This is the sliding nose of a fibre cleaner. It enters an MPO adapter and guides a sprung wiping head onto the ferrule. In mm: y from the tool's butt, x across, z deep; the tip is at y 198.

- Adapter: housing 5.0 (x) by 9.54 (z), key 2.4 wide and 0.6 proud on the -x side. Latch hooks, 8.44 apart, must not open over the front 10.
- Ferrule: 2.5 x 6.4, enters the tip by 1.
- Head: 3.3 x 5.75 at the front, drafted 0.5°; lugs 7.1 across in z stop at y 183.4.
- Push rod: plug 4.46 x 7.96 at y 172, 4.64 x 8.14 at y 161.5, where it pushes; 2.1 round barbs on both z faces at y 168.3.
- Case collar: opening 6.7 x 10.2, ends at y 168, stroke 11.
- Cap: seats at y 184.5; tongues 3.4 wide, beads 7.9 apart at y 185.5.

Loads are 100 N along and 10 N sideways at the tip. Make 100,000 a year.

Acetal suits a piece that slides in the collar and has a head sliding inside it. It is moulded, parted along its length. A long core draws from the rear and a short one forms the tip, because the mouth widens again for the ferrule.

The shank is 6.5 x 10, 0.2 under the collar's opening. The front follows the adapter's 5.0 x 9.54, with a chamfered end. Flutes 3.7 wide drop to 8.44, so the latch hooks run free, and end in a 20° ramp. Behind them a waist of 7.9 takes the cap's beads.

The front bore is 3.45 x 5.9, which gives the head 0.15 of play. The rear bore is 4.3 x 7.8, and the step at y 183.4 holds the lugs. At the tip the mouth widens to 6.5 in z, with a 0.4 lead-in, to centre the ferrule. Two 2.4 windows catch the barbs. With 10 N at the tip, the bending stress at the collar is about 6 MPa.

The model, in CadQuery:

```python
"""Nozzle."""

from math import copysign, radians, tan
import cadquery as cq

RIB_DRAFT = 0.6
CORE_DRAFT = 0.5
FIT = 0.05
MARK_D = 5
MARK_DEPTH = 0.08
NOZZLE_Y = 161.5
SHOULDER_Y = 184.5
TIP_Y = 198
WAIST_Y, RIDGE_Y, FLUTE_Y, BAND_Y, WAIST_D, FLUTE_W, FLUTE_RAMP, BAND_H, TIP_CHAMFER = 185.7, 186.4, 188, 189.4, 7.9, 3.7, 20, 5.2, 0.25
NOZZLE_W, NOZZLE_D, NOZZLE_MARK_Y, PIP_Y, PIP_D = 6.5, 10, 181.7, 168.3, 2.4
PLUG_H, PLUG_NECK, PLUG_W, PLUG_CROWN, KEY_W, KEY_H = 5, 8.44, 9.54, 0.6, 2.4, 0.6  # sizes of an MPO plug's inner housing, IEC 61754-7
NOZZLE_BORE = (4.3, 7.8)
LEDGE_Y = 183.4
TIP_BORE = (3.45, 5.9)
TIP_NOTCH = 0.7
FERRULE_W, FERRULE_DEPTH, FERRULE_LEAD = 6.5, 1.3, 0.4  # centres an MT ferrule of 6.4 x 2.5, which stands 1 proud of its plug


def station(y):
    """A sketch plane across the tool, facing its tip."""
    return cq.Plane(origin=(0, y, 0), xDir=(1, 0, 0), normal=(0, 1, 0))


def drafted_section(w, d):
    """The corners of a rectangle with draft to either side of its parting line."""
    x = w / 2 - d / 2 * tan(radians(RIB_DRAFT))
    return [(x, d / 2), (-x, d / 2), (-w / 2, 0), (-x, -d / 2), (x, -d / 2), (w / 2, 0)]


def nozzle_bore():
    core = cq.Workplane("XY")
    for size, start, end in ((NOZZLE_BORE, LEDGE_Y, NOZZLE_Y), (TIP_BORE, TIP_Y, LEDGE_Y)):
        growth = 2 * abs(end - start) * tan(radians(CORE_DRAFT))
        core = core.add(
            cq.Workplane(station(start))
            .rect(*size)
            .workplane(offset=end - start)
            .rect(size[0] + growth, size[1] + growth)
            .loft(ruled=True)
        )
    return core.combine()


def nozzle_mouth():
    """The broad walls end short of the crowned ones, which funnel the ferrule in between them."""
    side = [(TIP_Y, FERRULE_W / 2 + FERRULE_LEAD), (TIP_Y - FERRULE_LEAD * 1.5, FERRULE_W / 2), (TIP_Y - TIP_NOTCH, FERRULE_W / 2)]
    return (
        cq.Workplane("YZ")
        .polyline(side + [(y, -z) for y, z in side[::-1]])
        .close()
        .extrude(PLUG_H, both=True)
        .union(cq.Workplane("XY", origin=(0, TIP_Y, 0)).box(TIP_BORE[0], 2 * FERRULE_DEPTH, FERRULE_W))
    )


def plug_section(y, high, wide):
    """The section of an MPO plug's inner housing, with crowned ends."""
    x, z = high / 2 - FIT, wide / 2 - PLUG_CROWN
    return (
        cq.Workplane(station(y))
        .moveTo(x, -z)
        .lineTo(high / 2, 0)
        .lineTo(x, z)
        .threePointArc((0, wide / 2), (-x, z))
        .lineTo(-high / 2, 0)
        .lineTo(-x, -z)
        .threePointArc((0, -wide / 2), (x, -z))
        .close()
    )


rows = [(SHOULDER_Y, BAND_H, PLUG_W), (BAND_Y - 0.6, BAND_H, PLUG_W), (BAND_Y, PLUG_H, PLUG_W),
        (TIP_Y - 2 * TIP_CHAMFER, PLUG_H, PLUG_W), (TIP_Y, PLUG_H - 2 * TIP_CHAMFER, PLUG_W - 2 * TIP_CHAMFER)]
nozzle = cq.Workplane(obj=cq.Solid.makeLoft([plug_section(*row).val() for row in rows], True))

# the adapter's latch hooks run in these without opening; they end in a ramp
flutes = (
    cq.Workplane(station(FLUTE_Y))
    .rect(FLUTE_W, 2 * PLUG_W)
    .extrude(TIP_Y - FLUTE_Y)
    .cut(plug_section(FLUTE_Y, PLUG_H, PLUG_NECK).extrude(TIP_Y - FLUTE_Y))
)
nozzle = nozzle.cut(flutes)
for flute in flutes.faces("<Y").vals():
    run = FLUTE_Y - WAIST_Y
    rise = copysign(run * tan(radians(FLUTE_RAMP)), flute.Center().z)
    ramp = cq.Solid.extrudeLinear(flute, cq.Vector(0, -run, rise))
    nozzle = nozzle.cut(cq.Workplane(obj=ramp))

# waist, as wide as the flutes, for the cap's tongues
for side in (1, -1):
    waist = (
        cq.Workplane("YZ")
        .polyline([(y, side * d / 2) for y, d in [(SHOULDER_Y, WAIST_D), (WAIST_Y, WAIST_D), (RIDGE_Y, PLUG_W + FIT), (SHOULDER_Y, PLUG_W + FIT)]])
        .close()
        .extrude(FLUTE_W / 2, both=True)
    )
    nozzle = nozzle.cut(waist)

key = (
    cq.Workplane(station(SHOULDER_Y))
    .moveTo(-(PLUG_H / 2 + KEY_H) / 2, 0)
    .rect(PLUG_H / 2 + KEY_H, KEY_W)
    .extrude(TIP_Y - TIP_NOTCH - SHOULDER_Y)
)
body = (
    cq.Workplane(station(NOZZLE_Y))
    .polyline(drafted_section(NOZZLE_W, NOZZLE_D))
    .close()
    .extrude(SHOULDER_Y - NOZZLE_Y)
    .edges("|Y and (>Z or <Z)")
    .fillet(0.5)
)
pip = cq.Workplane("XY", origin=(0, PIP_Y, 0)).circle(PIP_D / 2).extrude(NOZZLE_D / 2, both=True)
mark = cq.Workplane("XY", origin=(0, NOZZLE_MARK_Y, NOZZLE_D / 2)).circle(0.3 * MARK_D).extrude(MARK_DEPTH, both=True)

result = (
    nozzle.union(key)
    .union(body)
    .cut(nozzle_bore())
    .cut(nozzle_mouth())
    .cut(pip)
    .cut(mark)
)
```
